- A low rail along each side of a rolling welding table. It joins two legs and carries two castors.
- Datum: middle of its length, its outer face, its underside.
- Legs: M8 bolts at ±521 and ±556 along, 24 up, through the outer face.
- Castors under it: plates 108 × 88, centred ±352 along and 70 in; four M8 bolts each, 84 × 64 apart.
- Across the top of each castor's seat lies a channel 120 wide, which runs to the opposite castor and takes the twist.
- End rails limit the length to ±580.
- Load: up to 1.6 kN up through each castor as the table is rolled.
- Workshop floor: damp, grinding dust, knocks.
- Yearly number: 1,200.

The rail needs an upright face for the legs and a flat one for the castors, so it is an angle, cut by laser and folded once from 4 mm S235. It is 1156 mm long, which leaves 2 mm to the end rails at each end.

The floor is 135 mm wide and holds the whole castor plate, which ends 114 mm in. The upright is 47 mm high and gives the bending strength. Each castor pushes up about 186 mm inside the leg's bolts, so the rail sees 1600 × 0.186 = 298 N m between the castors. At the weakest place, the Ø12 holes near the middle of the upright, that gives about 150 MPa, against a yield of 235.

Clearance holes of Ø9 let the frame be squared before it is tightened. Powder coat protects the finished rail.

The part in CadQuery (millimetres):

```python
"""Side rail. z is the height above the workshop floor, so the rail's underside, the brief's datum, lies at z = 138."""

import cadquery as cq

FRAME_X, FRAME_Y, SHEET = 586, 573, 3
SIDE_END = 8
RAIL_BOLTS = [(30, 162), (65, 162)]
RAIL_Z = 138
RAIL_TOP = 185
RAIL_W = 135
SIDE_RAIL_T = 4
CASTOR_X = 352
WHEEL_Y = 500
CASTOR_BOLTS = (84, 64)
CLEAR = {2: 2.4, 2.5: 2.9, 3: 3.4, 4: 4.5, 5: 5.5, 6: 6.6, 8: 9, 10: 11, 12: 13.5}


def angle_section(height, width, t):
    """The section of a folded angle with its outer corner at the origin; the bend has the inside radius t."""
    return (
        cq.Workplane("YZ", origin=(0, 0, RAIL_Z))
        .moveTo(0, height)
        .lineTo(0, 2 * t)
        .tangentArcPoint((2 * t, -2 * t))
        .lineTo(width, 0)
        .lineTo(width, t)
        .lineTo(2 * t, t)
        .tangentArcPoint((-t, t))
        .lineTo(t, height)
        .close()
    )


def wall_holes(d, spots, y=0):
    """Holes through a wall that faces -y, at (x, z)."""
    return cq.Workplane("XZ", origin=(0, y, 0)).pushPoints(spots).circle(d / 2).extrude(-5)


def both_ends(half, spots):
    return [(side * (half - inset), z) for inset, z in spots for side in (-1, 1)]


def both_sides(*spots):
    return [(side * x, z) for x, z in spots for side in (-1, 1)]


def castor_bolt_spots(x, y):
    return [(x + i * CASTOR_BOLTS[0] / 2, y + j * CASTOR_BOLTS[1] / 2) for i in (-1, 1) for j in (-1, 1)]


castor_holes = (
    cq.Workplane("XY", origin=(0, 0, RAIL_Z))
    .pushPoints([spot for side in (-1, 1) for spot in castor_bolt_spots(side * CASTOR_X, FRAME_Y - SHEET - WHEEL_Y)])
    .circle(CLEAR[8] / 2)
    .extrude(SIDE_RAIL_T)
)

result = (
    angle_section(RAIL_TOP - RAIL_Z, RAIL_W, SIDE_RAIL_T)
    .extrude(FRAME_X - SIDE_END, both=True)
    .cut(wall_holes(CLEAR[8], both_ends(FRAME_X, RAIL_BOLTS)))
    .cut(wall_holes(12, both_sides((32, RAIL_BOLTS[0][1] + 2))))
    .cut(castor_holes)
)
```
